A robot's gripper has a 15 mm steel spine plate that narrows to 90 mm just before the place where a 25 kg pick-up station, panel included, hangs on it. A rectangular frame on top stiffens the plate there, and this is the frame's long side.
- Frame: 490 x 270 mm outside, at most 60 mm high. Two long sides and two cross members, which take the section chosen here.
- Only the cross members are bolted to the spine plate.
- Stops of up to 3 g, 750 N at the middle of the frame.
- Every kilogram counts against the robot's payload.
- Oily, dusty air; no openings at the corners where dirt could settle.
- 12,000 a year.

Stiffness for little weight means a hollow section. A 50 x 50 x 3 mm box tube has, with its rounded corners, a second moment of area of about 195,000 mm⁴; two of them have some 15 times that of the plate's 90 x 15 mm neck. If the plate gave no help, 750 N at 245 mm from the frame's end would put 184 N m into two rails, about 12 MPa in each. Thinner tube would do for strength, but 3 mm welds easily without burning through.

S235 tube is a stock size and welds well, so the rail is simply sawn. Both ends are mitred at 45°: 490 mm along the outside, 390 along the inside. Square ends would leave two of the frame's four tubes open at their ends; with mitres the weld runs all round each corner. The rail has no holes, since the bolts sit in the cross members. Paint follows after welding.

The model, in CadQuery:

```python
"""Frame rail."""

import cadquery as cq

FRAME_L = 490
FRAME_TUBE = 50
FRAME_WALL = 3


def box_section(width, height, wall, corner, length):
    outside = cq.Workplane("XY").box(length, width, height).edges("|X").fillet(corner)
    inside = (
        cq.Workplane("XY")
        .box(2 * length, width - 2 * wall, height - 2 * wall)
        .edges("|X")
        .fillet(corner - wall)
    )
    return outside.cut(inside)


length = FRAME_L

half = FRAME_TUBE / 2
tube = box_section(FRAME_TUBE, FRAME_TUBE, FRAME_WALL, 2 * FRAME_WALL, length + 2)
mitres = (
    cq.Workplane("XY")
    .polyline([(-length / 2 - half, 2 * half), (0, half - length / 2), (length / 2 + half, 2 * half)])
    .close()
    .extrude(2 * half, both=True)
)

result = tube.intersect(mitres)
```
